- Top of a laboratory cabinet, from which two heated tanks hang. x from the cabinet's middle, y from the door posts' front face, z from the floor.
- Top face at z 1,120. Side walls end at z 1,078, outer faces x ±400. Fascia's face y -23, rear panel's y 677.
- The underside rests on inner walls at x ±369, a front plate at y 0 to 20 and a bulkhead at y 431.
- Tanks centred on x ±180, y 240, estimated at 20 kg each when full. Below the top each is 188 wide and reaches 163 forward and 121 back. Its 9.3 mm flange, 228 wide, reaches 170 forward and 175 back, with M4 screws at ±106.5 across and -140, 0 and 140 along.
- Screen post's foot at x 0, y 620, with a 240 x 104 backing plate below: four M4 screws from below, 80 x 44 apart; 12 mm cord hole at x 26, y 628.
- Ethanol, xylene drips. 200 a year.

Two tanks of about 20 kg have to hang from a top that wipes clean. I make it from one sheet of 1.9 mm DC01, laser-cut, folded down on all four sides and powder coated after welding. The 42 mm skirt reaches the side walls and comes flush with the fascia and the rear panel. It also stiffens the outer edge.

Each opening is 198 x 332, which leaves 5 mm on either side of the tank as it is lowered in, and 2 mm in front. The tank's flange laps the sheet by 15 mm at each side. Once screwed down, that 9.3 mm flange stiffens the cut edge, so the opening needs no fold of its own.

I have each flange and the post's foot bedded on an unbroken bead of polysulphide sealant before they are screwed down. The flange laps the sheet by only 5 mm in front, so without the bead spilt ethanol or xylene can creep through and drip onto the heated tank. Along the sides the bead runs over the screw holes, to seal them too. Under the foot it runs outside the screws and the cord hole. To lift a tank out, its bead has to be cut, then laid afresh.

Twelve 5.4 mm holes take pressed-in M4 nuts, because the flange screws go in from above.

For the foot, which is tapped M4, the sheet has four 4.5 mm clearance holes. The cord hole is 22 mm, 10 more than the foot's, so the cords stay 5 mm clear of the steel edge.

The part in FreeCAD (millimetres):

```python
"""Worktop."""

import math

import FreeCAD as App
import Part
from FreeCAD import Vector

T_FRAME = 1.9
SEAM = 0.2  # open corner of a folded pan
WIDTH = 800
FRONT = -23
REAR = 677
Z_TOP = 1120
TOP_H = 42
RETORT_X, RETORT_Y = 180, 240
LID_W = 228
CUT_OUT = (198, -165, 167)  # width, front and rear of the opening in the worktop
POLE_Y = 620
CORD_HOLE = (26, 8, 12)  # x, y and diameter in the foot
SIDES = (-1, 1)

RETORTS = [Vector(s * RETORT_X, RETORT_Y, Z_TOP) for s in SIDES]
FLANGE_SCREWS = [Vector(s * (LID_W / 2 - 7.5), y, 0) for s in SIDES for y in (-140, 0, 140)]
POLE = Vector(0, POLE_Y, Z_TOP)
FOOT_SCREWS = [Vector(i * 40, j * 22, 0) for i in SIDES for j in SIDES]
CLINCH_HOLE = 5.4


def holes(d, places):
    return [Part.makeCylinder(d / 2, 10, p - Vector(0, 0, 5)) for p in places]


def folded(across, h, t):
    """Section of a bent sheet with a flange up at each end, on the XZ plane."""
    a, r = across / 2, 2 * t
    k = math.sqrt(0.5)

    def point(x, z):
        return Vector(x, 0, z)

    def bend(s, radius):
        """Middle of the bend on side s."""
        return point(s * (a - r + radius * k), r - radius * k)

    return Part.Face(Part.Wire([
        Part.LineSegment(point(-a, h), point(-a, r)).toShape(),
        Part.Arc(point(-a, r), bend(-1, r), point(-a + r, 0)).toShape(),
        Part.LineSegment(point(-a + r, 0), point(a - r, 0)).toShape(),
        Part.Arc(point(a - r, 0), bend(1, r), point(a, r)).toShape(),
        Part.LineSegment(point(a, r), point(a, h)).toShape(),
        Part.LineSegment(point(a, h), point(a - t, h)).toShape(),
        Part.LineSegment(point(a - t, h), point(a - t, r)).toShape(),
        Part.Arc(point(a - t, r), bend(1, t), point(a - r, t)).toShape(),
        Part.LineSegment(point(a - r, t), point(-a + r, t)).toShape(),
        Part.Arc(point(-a + r, t), bend(-1, t), point(-a + t, r)).toShape(),
        Part.LineSegment(point(-a + t, r), point(-a + t, h)).toShape(),
        Part.LineSegment(point(-a + t, h), point(-a, h)).toShape(),
    ]))


def pan(w, d, h, t):
    """A sheet on z = 0 with four flanges folded up."""
    pieces = []
    for across, along, angle in ((w, d, 0), (d, w, 90)):
        half = along / 2 - 2 * t
        section = folded(across, h, t).translated(Vector(0, -half, 0))
        parts = [section.extrude(Vector(0, 2 * half, 0))]
        # the flanges reach on to the corner seams; their weld beads are left out
        reach = along / 2 - t - SEAM
        for x in (-across / 2, across / 2 - t):
            parts.append(Part.makeBox(t, 2 * reach, h - 2 * t, Vector(x, -reach, 2 * t)))
        pieces += [p.rotated(Vector(0, 0, 0), Vector(0, 0, 1), angle) for p in parts]
    return pieces[0].multiFuse(pieces[1:]).removeSplitter()


def plate(w, d, t, r=2):
    box = Part.makeBox(w, d, t, Vector(-w / 2, -d / 2, 0))
    corners = [e for e in box.Edges if e.BoundBox.ZLength > t / 2]
    return box.makeFillet(r, corners)


top = pan(WIDTH, REAR - FRONT, TOP_H, T_FRAME)
top = top.transformed(App.Placement(Vector(0, (FRONT + REAR) / 2, Z_TOP), App.Rotation(Vector(1, 0, 0), 180)).toMatrix())

# the tanks' flanges and the post's foot are bedded on polysulphide sealant
opening = plate(CUT_OUT[0], CUT_OUT[2] - CUT_OUT[1], 10, 4)
cuts = [opening.translated(retort + Vector(0, (CUT_OUT[1] + CUT_OUT[2]) / 2, -5)) for retort in RETORTS]
cuts += holes(CLINCH_HOLE, [retort + screw for retort in RETORTS for screw in FLANGE_SCREWS])
cuts += holes(4.5, [POLE + screw for screw in FOOT_SCREWS])
cuts += holes(CORD_HOLE[2] + 10, [POLE + Vector(CORD_HOLE[0], CORD_HOLE[1], 0)])

result = top.cut(cuts)
Part.show(result)
```
